This part steers a single row of moulded caps (20 mm across, 13 high, 1.3 g) out of a vibratory bowl, over an exit plate and onto the head of a rail. The caps run clockwise and lean on it.

Positions: radius from the bowl's axis, height above the bench, angle anticlockwise from above.

- It starts on the outside of the bowl wall, at radius 198 and 77°.
- The plate's outer edge curves from there through radius 230.5 at 46.5° to 246 at 19°, where it ends. Its face is at 383 mm falling to 381, and it is 2 mm thick.
- The rail goes on from 19°. A cap in its place there reaches out to radius 242. Guide the row over the first 40 mm.
- Supports: a bulkhead at 20° with its top at 378.5, and a stay outside at 17°.
- Hold in a cap across its corners, 23.9 mm.
- Allow for a further air jet at 20°, aimed at the middle of a flat cap.
- Shaken ±0.44 mm at 88 Hz; dry, 0 to 40 °C; 200 a year.

One smooth curve has to lead the row from the wall to the rail, since a cap could catch at any kink. I roll a strip of 2 mm 304 sheet to a single radius of about 182 mm, which passes through all the given places. It is laser cut first, and TIG welded to plate, wall and stay.

The foot is level at 378.5 mm. It rests on the bulkhead and covers the full edge of the plate. The top slants from 414.5 to 412 mm and so stays about 31 mm over the plate, more than the 23.9 mm of a cap across its corners.

Past the plate the fence runs on to 9°. The middle of the row runs at radius 232 mm, so these 10° are 232 mm x 10 x π/180 = 40.5 mm of rail, just over the 40 mm asked for. The fence stands at radius 246 to 247 there, 4 to 5 mm clear of a cap in its place, or 3 to 4 once the 1 mm lining is sprayed on. It catches a cap that swings wide without rubbing on the row.

The free end has 5 mm corner radii. A 2 mm hole at 20°, 388.5 mm high, is the port for the further jet.

The model, in OpenSCAD:

```openscad
// Exit fence.

$fn = 96;

BOWL_R = 195;
WALL_T = 3;
SHEET_T = 2;
WALL_R = BOWL_R + WALL_T;
WALL_PORT_D = 2;
EXIT_FENCE = [[WALL_R, 77], [230.5, 46.5], [247, 9]];  // radius, angle
EXIT_FENCE_Z = 378.5;
EXIT_FENCE_TOP = [414.5, 413, 412];
EXIT_FENCE_CORNER = 5;
EXIT_PORT = [20, 388.5];  // angle, height
eps = 0.01;

function polar(radius, angle) = radius * [cos(angle), sin(angle)];
function heading(v) = atan2(v[1], v[0]);

// The arc through the three places
a = polar(EXIT_FENCE[0][0], EXIT_FENCE[0][1]);
b = polar(EXIT_FENCE[1][0], EXIT_FENCE[1][1]);
c = polar(EXIT_FENCE[2][0], EXIT_FENCE[2][1]);
u = b - a;
v = c - a;
det = cross(u, v);
centre = a + [v[1] * (u * u) - u[1] * (v * v), u[0] * (v * v) - v[0] * (u * u)] / (2 * det);
radius = norm(a - centre);
low_end = heading(c - centre);
high_end = heading(a - centre);

// The slope of the top, which passes through a height at each place
rise = [EXIT_FENCE_TOP[1] - EXIT_FENCE_TOP[0], EXIT_FENCE_TOP[2] - EXIT_FENCE_TOP[0]];
slope = [rise[0] * v[1] - rise[1] * u[1], rise[1] * u[0] - rise[0] * v[0]] / det;

// How far from the origin the arc lies at this angle
function reach(angle) =
    let (along = centre * polar(1, angle))
    along + sqrt(radius * radius - centre * centre + along * along);

// Stands children on the arc's centre, with x towards an angle
module on_arc(angle) {
    translate(centre) rotate(angle) children();
}

// Lays children on the sloping top, which becomes z = 0
module on_top() {
    multmatrix([
        [1, 0, 0, 0],
        [0, 1, 0, 0],
        [slope[0], slope[1], 1, EXIT_FENCE_TOP[0] - slope * a],
        [0, 0, 0, 1]
    ]) children();
}

module strip() {
    on_arc(low_end)
        rotate_extrude(angle = high_end - low_end, $fn = 360)
            translate([radius, EXIT_FENCE_Z])
                square([SHEET_T, EXIT_FENCE_TOP[0] + SHEET_T - EXIT_FENCE_Z]);
}

// What rounding takes off a lower corner at the free end
module corner() {
    translate([radius - SHEET_T, 0, 0])
        rotate([90, 0, 90])
            linear_extrude(3 * SHEET_T)
                difference() {
                    translate([-eps, -eps]) square(EXIT_FENCE_CORNER + eps);
                    translate([EXIT_FENCE_CORNER, EXIT_FENCE_CORNER]) circle(EXIT_FENCE_CORNER);
                }
}

difference() {
    strip();

    on_top() {
        cube([300, 300, 10]);
        on_arc(low_end) mirror([0, 0, 1]) corner();
    }
    translate([0, 0, EXIT_FENCE_Z]) on_arc(low_end) corner();

    // port for a further jet
    on_arc(heading(polar(reach(EXIT_PORT[0]), EXIT_PORT[0]) - centre))
        translate([radius, 0, EXIT_PORT[1]])
            rotate([0, 90, 0])
                cylinder(d = WALL_PORT_D, h = 4 * WALL_T, center = true);
}
```
